A cable-opened prosthetic hand needs the back half of its shell, with a passive ring and little finger, under a soft skin 1.5 mm thick; 100 a year. From the wrist's axis, with x to the fingertips, y to the little finger and z to the back, a steel flange 40 mm across lies from x = −3.5 to 0.5, with a 26 mm neck out through the wrist's face at x = −6. The moving fingers turn 22 degrees about x = 64, z = −2 on a hub of 13 mm radius at y below 2, and a 10 mm spring runs to them along y = −7.8, z = 6.5. The thumb turns about x = 36, z = −24 on a hub of 13 mm radius, from y = −31 to −5. The palm shell closes the underside from the wrist to x = 58, along a line falling from z = 0 to −17, and the cable's 3.6 mm housing passes (−5, −25.5, 4.5), just outside the shell, heading forward and slightly inward, and pushes with up to 90 N.

The pinch is carried by metal inside, so this shell only has to keep its shape, hold the cable's housing and fill the skin. Printed PA12, painted, lets the palm's hollow and two curved fingers be one piece without a tool.

The palm's wall is 2.5 mm. Ring and little finger are solid, and lie 2.1 mm under the finished shape: 1.5 mm for the skin and 0.6 mm so that it can be drawn on.

The wrist wall has a 26.3 mm hole for the neck and is screwed to the flange from outside, with countersunk heads. A window clears the moving hub by 0.7 mm, and an 11 mm channel clears the spring. A notch in the lower edge clears the thumb's hub by 0.5 mm.

The housing sits about 15 mm deep in a solid boss, as the program's 20 mm count from the point outside the shell. Its 3.8 mm hole steps down to 2.4 mm. Its end bears on about 5.7 mm², so 90 N gives 16 MPa, which the nylon takes.

An 8 mm post at x = 42, y = 14 takes the palm shell's screw.

CAD program (CadQuery, mm):

```python
"""Hand body."""

import math
import cadquery as cq

GAP = 0.3  # beside a sintered face that something passes
FAR = 400  # longer than any piece
MECH_WALL, MECH_FACE = 2.5, -6
MECH = [(MECH_FACE, -22, 22, -22, 22, 2), (2, -25.5, 25.5, -25, 23.5, 2), (25, -28.5, 28, -28.5, 20, 2.3), (45, -37, 38, -31.5, 18, 2.6),
        (62, -41, 39, -23, 14, 3), (72, -40.5, 36.5, -16, 10, 3), (80, -36, 30, -11, 1, 2.6)]
MECH_RING = [(60, 11.5, 0, 17, 24), (78, 11.5, -2, 18, 22), (99, 12, -12.5, 17.5, 18), (113, 12, -26.5, 16.5, 16), (120.5, 10.5, -38.5, 15, 14)]
MECH_LITTLE = [(58.5, 29, -4, 15, 20), (70.5, 30, -6, 16.5, 19), (87.5, 30.5, -11.5, 15.5, 16), (101, 30, -20, 14.5, 14), (111, 29, -28, 13.5, 13)]
SKIN_WALL = 1.5
SKIN_PLAY = 0.6
BOSS_PILOT = 1.75
MECH_WIRE = 2
HOUSING_D = 3.6
CABLE_D = 1.6
MECH_KNUCKLE = (64, -2)
MECH_THUMB_PIVOT = (36, -24)
MECH_RANGE = 22
MECH_HUB_R = 13
MECH_THUMB_R = 13
MECH_FLANGE = (40, 4)
MECH_NECK = (26, 0.2)
MECH_BALL_AT = (8.5, 88)
MECH_BALL_D = 9
MECH_SPRING_D = 10
MECH_SPRING_Y = -7.8
MECH_SPLIT, MECH_SCREW_R, MECH_SCREW_ANGLES, MECH_BOSS = [(-12, 0), (10, 0), (20, -15), (58, -17)], 17, (30, 115, 270), (42, 14)
MECH_POST = (-29.5, 15.5)
MECH_SEAT = -18
TAIL_PORT_AT = (-5, -25.5, 4.5)
TAIL_PORT_WAY = (-1, -0.33, -0.2)
TAIL_PORT_DEPTH = 20


def polar(radius, angle, about=(0, 0)):
    return about[0] + radius * math.cos(math.radians(angle)), about[1] + radius * math.sin(math.radians(angle))


def between(rows, keys, key):
    """The row at key, on a smooth curve through the rows that never overshoots them."""
    rates = [[(v - u) / (t - s) for u, v in zip(a, b)] for a, b, s, t in zip(rows, rows[1:], keys, keys[1:])]
    slopes = [rates[0], *([2 * p * q / (p + q) if p * q > 0 else 0 for p, q in zip(a, b)] for a, b in zip(rates, rates[1:])), rates[-1]]
    k = max([0] + [i for i in range(len(rows) - 1) if keys[i] <= key])
    h = keys[k + 1] - keys[k]
    t = (key - keys[k]) / h
    return [(1 + 2 * t) * (1 - t) ** 2 * a + t * (1 - t) ** 2 * h * p + t * t * (3 - 2 * t) * b + t * t * (t - 1) * h * q
            for a, b, p, q in zip(rows[k], rows[k + 1], slopes[k], slopes[k + 1])]


def rim_point(row, angle):
    z, x0, x1, y0, y1, fullness = row
    c, s = polar(1, angle)
    r = (abs(c) ** fullness + abs(s) ** fullness) ** (-1 / fullness)
    return cq.Vector((x0 + x1 + (x1 - x0) * r * c) / 2, (y0 + y1 + (y1 - y0) * r * s) / 2, z)


def outline(row, count, seam=270):
    points = [rim_point(row, seam + 360 * k / count) for k in range(count)]
    return cq.Wire.assembleEdges([cq.Edge.makeSpline(points, periodic=True, parameters=list(range(count + 1)))])


def row_at(rows, z, wall=0):
    """The section at height z, a wall's thickness under the surface."""
    keys = [r[0] for r in rows]
    here, above = between(rows, keys, z), between(rows, keys, z + 0.1)
    return (z, *(here[i] + wall * math.hypot(1, (above[i] - here[i]) / 0.1) * (1 if i % 2 else -1) for i in range(1, 5)), here[5])


def skin(rows, wall=0, span=None, count=24, steps=16):
    """A smooth solid along z through the rows; with a wall, the room inside it."""
    z0, z1 = span or (rows[0][0], rows[-1][0])
    return cq.Solid.makeLoft([outline(row_at(rows, z0 + (z1 - z0) * k / steps, wall), count) for k in range(steps + 1)])


def stations(rows, across, steps):
    """Planes along a digit's centre line, each with the width and thickness there."""
    line = cq.Edge.makeSpline([cq.Vector(*r[:3]) for r in rows])
    keys = [sum(math.dist(a[:3], b[:3]) for a, b in zip(rows[:k], rows[1:])) for k in range(len(rows))]
    for k in range(steps + 1):
        way = line.tangentAt(k / steps)
        side = cq.Vector(*across) - way * way.dot(cq.Vector(*across))
        yield cq.Plane(line.positionAt(k / steps), side, way), *between(rows, keys, keys[-1] * k / steps)[3:]


def digit(rows, across=(0, 1, 0), fullness=2.2, wall=0, steps=12):
    """A finger through rows of x, y, z, width and thickness, with a round tip beyond the last."""
    def ring(plane, w, t, rise=0):
        return outline((rise, -w, w, -t, t, fullness), 16).moved(cq.Location(plane))

    along = [(plane, w / 2 - wall, t / 2 - wall) for plane, w, t in stations(rows, across, steps)]
    plane, w, t = along[-1]
    tip = [ring(plane, w * c, t * c, t * s) for c, s in (polar(1, a) for a in (20, 38, 54, 68, 78, 84))]
    return cq.Solid.makeLoft([ring(*station) for station in along] + tip)


def rod(plane, d, start, end):
    """A cylinder along the normal of a plane."""
    return cq.Workplane(plane).workplane(offset=start).circle(d / 2).extrude(end - start)


ALONG_X = cq.Location(cq.Plane.named("YZ"))  # lays a body that is lofted along z along x
MECH_BALL, MECH_SCREWS = polar(*MECH_BALL_AT, MECH_KNUCKLE), [polar(MECH_SCREW_R, angle) for angle in MECH_SCREW_ANGLES]
MECH_WRIST = cq.Plane.named("YZ", origin=(MECH_FACE, 0, 0))
TAIL_PORT = cq.Plane(TAIL_PORT_AT, normal=TAIL_PORT_WAY)
CLOSING_X = MECH_FACE + MECH_WALL + MECH_FLANGE[1]
CLOSING_SEAT = cq.Plane.named("YZ", origin=(CLOSING_X, MECH_SPRING_Y, MECH_BALL[1]))  # the closing spring pushes from here on a ball in the fingers' hub
CLOSING_LENGTH = MECH_BALL[0] - CLOSING_X - math.sqrt((MECH_BALL_D / 2) ** 2 - (MECH_SPRING_D / 2 - MECH_WIRE) ** 2)


def finger_window():
    """Where the finger pair leaves the body, under the skin"""
    room = MECH_HUB_R + 0.7
    top, under = polar(room, 92, MECH_KNUCKLE), polar(room, 180, MECH_KNUCKLE)
    side = cq.Workplane("XZ", origin=(0, 2, 0))
    hub = side.moveTo(*MECH_KNUCKLE).circle(room).extrude(FAR + 2)
    sweep = (
        cq.Workplane("XZ", origin=(0, 2, 0))
        .polyline([under, top, polar(40, MECH_RANGE - 6, top), (FAR, -FAR), (under[0], -FAR)])
        .close()
        .extrude(FAR + 2)
    )
    return hub.union(sweep)


def mech_shell():
    room = cq.Workplane(obj=skin(MECH, MECH_WALL, (MECH_FACE + MECH_WALL, MECH_KNUCKLE[0] - 6)).moved(ALONG_X))
    room = room.cut(rod(TAIL_PORT, 2 * HOUSING_D, 0, -TAIL_PORT_DEPTH - 3))  # the boss that stops the cable's housing

    thumb_x = MECH_THUMB_PIVOT[0] - MECH_THUMB_R - 2
    thumb_window = (
        cq.Workplane("XZ", origin=(0, -4.5, 0))
        .polyline([(thumb_x, -10.5), (FAR, -10.5), (FAR, -FAR), (thumb_x, -FAR)])
        .close()
        .extrude(27)
    )

    shell = cq.Workplane(obj=skin(MECH).moved(ALONG_X))
    for rows in (MECH_RING, MECH_LITTLE):
        shell = shell.union(cq.Workplane(obj=digit(rows, wall=SKIN_WALL + SKIN_PLAY)))
    shell = (
        shell.cut(room)
        .cut(finger_window())
        .cut(thumb_window)
        .cut(rod(CLOSING_SEAT, MECH_SPRING_D + 1, 0, CLOSING_LENGTH))
        .cut(rod(TAIL_PORT, HOUSING_D + 0.2, 10, -TAIL_PORT_DEPTH))
        .cut(rod(TAIL_PORT, CABLE_D + 0.8, 0, -TAIL_PORT_DEPTH - 4))
        .cut(rod(MECH_WRIST, MECH_NECK[0] + GAP, -1, 2 * MECH_WALL))
    )
    return (
        shell.copyWorkplane(cq.Workplane("ZY", origin=(MECH_FACE, 0, 0)))
        .pushPoints([(z, y) for y, z in MECH_SCREWS])
        .cskHole(3.4, 6.9, 90, depth=2 * MECH_WALL)
    )


def mech_lid_room():
    return (
        cq.Workplane("XZ", origin=(0, FAR, 0))
        .polyline([*MECH_SPLIT, (MECH_SPLIT[-1][0], -FAR), (MECH_SPLIT[0][0], -FAR)])
        .close()
        .extrude(FAR + 31)
    )


post = cq.Plane.named("XY", origin=(*MECH_BOSS, 0))
body = (
    mech_shell()
    .union(rod(post, 8, *MECH_POST))
    .cut(mech_lid_room())
    .cut(rod(post, BOSS_PILOT, -FAR, MECH_SEAT + 11))
)

result = body
```
